Please design the pink heart that decorates each ear of a toy robot for children of three and up.

It sits on the ear's flat outer end, which is white ABS, about 19 mm wide and 21 mm high, and rounds off at the edge. Take the middle of the heart as datum; it lies 1.2 mm below the middle of the flat and 0.7 mm nearer the robot's face. The ear has two holes of 3.1 mm there, 3.5 mm above and 3.5 mm below it, going through a 1.5 mm wall into a hollow. The heart should look large on it, and may reach a little past the flat, but must stay inside the ear's full outline of 27 by 29.5 mm.

Children will pick at it. If they get hold of it, it has to stand a pull of 90 N. The colour must not rub off, and the heart should look like more than a flat plate. We need 400,000 a year, for use indoors.

The ear is ABS, so the heart is too: the two bond well, and pink resin needs no paint. It is injection moulded, with the face in one half of the mould and the pegs in the other.

The heart is 21.5 mm wide and 18 mm high. Its face is a shallow dome, 3 mm high in the middle and falling toward the rim, which leaves an edge of about 1 to 2 mm. At the sides it reaches up to 1.6 mm past the ear's flat. A smaller heart, 0.55 of the size, stands 0.5 mm higher on the dome and gives the relief.

Two 3 mm pegs, 7 mm apart, fit the 3.1 mm holes, so the heart can't be bonded on crooked. They are 1.6 mm long, enough to fill the 1.5 mm wall. The flat back carries the pull: over some 260 mm² of bond, 90 N is about 0.35 MPa.

The part in build123d (millimetres):

```python
"""Ear heart."""

import math
from build123d import *

DRAFT = 1
PEG_D = 3
HEART_W, HEART_H, HEART_DOME, HEART_PEGS = 21.5, 18, 3, 7
EAR_HEART_INLAY = 0.55  # the smaller heart that stands on each ear's heart, as a share of it
HEART_OUTLINE = [(0, 0.92), (0.2, 0.98), (0.48, 1), (0.8, 0.92), (1, 0.67), (0.88, 0.4), (0.48, 0.16), (0, 0)]  # shares of half width and height
RELIEF = 0.5


def taper(length, angle=DRAFT):
    return abs(length) * math.tan(math.radians(angle))


def rod(start, end, d, draft=0):
    """A round boss, peg or hole from start to end: d across at its end, and wider at its start by the draft."""
    way = Vector(end) - Vector(start)
    plane = Plane(origin=start, z_dir=way)
    if draft:
        return Solid.make_cone(d / 2 + taper(way.length, draft), d / 2, way.length, plane)
    return Solid.make_cylinder(d / 2, way.length, plane)


def rod_z(at, start, end, d, draft=0):
    """The same along z, at (x, y)."""
    return rod((*at, start), (*at, end), d, draft)


def about(middle, size):
    return middle - size / 2, middle + size / 2


def heart(plane, width, height):
    half = [(width / 2 * u, height * (v - 0.5)) for u, v in HEART_OUTLINE]
    sides = [half, [(-u, v) for u, v in half[::-1]]]
    return Wire([Edge.make_spline([plane.from_local_coords(p) for p in side], parameters=list(range(len(side)))) for side in sides])


def heart_pegs(plane, start, end, d):
    return [plane.location * rod_z((0, y), start, end, d) for y in about(0, HEART_PEGS)]


def heart_pad(share, rise):
    """That share of the heart's outline, under a dome that is raised so far."""
    width, height = share * HEART_W, share * HEART_H
    with BuildPart() as part:
        add(Solid.make_loft([heart(Plane.XY, width, height), heart(Plane.XY.offset(HEART_DOME + 1), width - 1, height - 1)]))
        with BuildSketch(Plane.XZ):
            with BuildLine():
                dome = TangentArc((0, HEART_DOME + rise), (HEART_W / 2 + 2, 0.2 + rise), tangent=(1, 0))
                Polyline(dome @ 1, (HEART_W / 2 + 2, -1), (0, -1), dome @ 0)
            make_face()
        revolve(axis=Axis.Z, mode=Mode.INTERSECT)
    return part.part


with BuildPart() as part:
    add([heart_pad(1, 0), heart_pad(EAR_HEART_INLAY, RELIEF)])
    add(heart_pegs(Plane.XY, 0, -1.6, PEG_D))

result = part.part
```
